Background: in a small robot's ankle, a roll servo drives the foot from the heel. This part fixes the servo into the ankle frame and keeps its shaft in line with a pivot at the toe.

Datum: roll axis at x = z = 0, +y back; mm.

- Servo: rear face at y = 56.5, 20 wide, z = -10 to 29.5; M2 threads in that face at x = ±7, z = 20 and 27. A turning disc, 19.5 across, starts at y = 58.
- Frame: side plates, which also carry the toe pivot, from x = ±20 to ±21.5, with 2.9 holes at y = 35 and 49, z = 9.5, screws from outside. Each ends in a fork open to the rear, z = 18.43 to 22.57, its bottom at y = 56.5.
- Loads: 2.45 N m about the shaft; 24 N upward at the disc.
- Number: 1,000 a year.

Height is what matters here, since it decides whether the shaft meets the toe pivot's line. The forks are cut in the same side plates that reach the toe, so I let them locate the part: two ears, 4 mm high, enter them with 0.15 mm of play. At stall the ears can take the torque as a couple, 2,450 / 41.5 = 59 N each.

The part is 1.5 mm 5052 aluminium, laser-cut and folded. Its back plate lies on the servo's rear face, with four M2 holes and a round cut of 21 mm that clears the disc.

From the plate two arms fold forward between the frame's sides, 0.15 mm clear of each so that they slide in. Each has two holes for clinched nuts, because the screws come from outside and the servo fills the middle. The arms reach to y = 30, which spreads the two screws 14 mm apart and stops the plate from tipping.

CAD program (CadQuery, mm):

```python
"""Ankle carrier. It carries the roll servo and closes the ankle's frame; its ears set the horn in line with the toe pivot."""

import math
import cadquery as cq

T = 1.5
BEND = 2 * T
M2_CLEAR = 2.2
CLINCH_HOLE = 4.2
SLOT_PLAY = 0.15  # between each arm and the frame's side next to it
SEAT = 20  # the land on the horn's side, and the inside of each bracket that holds a servo, from the middle
MOUNT_NEAR, MOUNT_FAR, MOUNT_Y = 20, 27, 7
MOUNTS = [(x, y) for x in (MOUNT_NEAR, MOUNT_FAR) for y in (-MOUNT_Y, MOUNT_Y)]
DISC_D = 19.5
DISC_ROOM = DISC_D + 1.5
ANKLE_TOP = 30.5
ROLL_SERVO_Y = 36.5
CARRIER_SIDE, CARRIER_ARM, CARRIER_EAR = SEAT - SLOT_PLAY, (3, 16), (18.5, 22.5)  # the roll servo's carrier: its half width, and z of its arms and ears
CARRIER_SCREWS = [(y, sum(CARRIER_ARM) / 2) for y in (35, 49)]


def both_sides(half):
    """A whole outline from its right half."""
    return half + [(-c[0], *c[1:]) for c in reversed(half)]


x, y, (low, high), (ear_low, ear_high) = CARRIER_SIDE, ROLL_SERVO_Y + SEAT + T, CARRIER_ARM, CARRIER_EAR

# a corner's third number is its radius
corners = both_sides([(x - BEND, low), (x - BEND, ear_low, 0.7), (SEAT + T, ear_low, 0.5), (SEAT + T, ear_high, 0.5), (15, ear_high, 1), (11, ANKLE_TOP, 2)])
plate = cq.Workplane("XZ", origin=(0, y, 0)).polyline([c[:2] for c in corners]).close().extrude(T)
for cx, cz, radius in (c for c in corners if len(c) == 3):
    plate = plate.edges(cq.selectors.NearestToPointSelector((cx, y - T / 2, cz))).fillet(radius)
plate = plate.cut(cq.Workplane("XZ", origin=(0, y, 0)).circle(DISC_ROOM / 2).extrude(T))
plate = plate.cut(
    cq.Workplane("XZ", origin=(0, y, 0))
    .pushPoints([(dx, z) for z, dx in MOUNTS])
    .circle(M2_CLEAR / 2)
    .extrude(T)
)

# an arm with its bend
tip = CARRIER_SCREWS[0][0] - 5
mid = math.sqrt(0.5)
arm = (
    cq.Workplane("XY", origin=(0, 0, low))
    .moveTo(x - BEND, y)
    .threePointArc((x - BEND + BEND * mid, y - BEND + BEND * mid), (x, y - BEND))
    .lineTo(x, tip)
    .lineTo(x - T, tip)
    .lineTo(x - T, y - BEND)
    .threePointArc((x - BEND + (BEND - T) * mid, y - BEND + (BEND - T) * mid), (x - BEND, y - T))
    .close()
    .extrude(high - low)
    .edges("|X and <Y")
    .fillet(3)
)
arm = arm.cut(
    cq.Workplane("YZ", origin=(x, 0, 0))
    .pushPoints(CARRIER_SCREWS)
    .circle(CLINCH_HOLE / 2)
    .extrude(-T)
)

result = plate.union(arm).union(arm.mirror("YZ"))
```
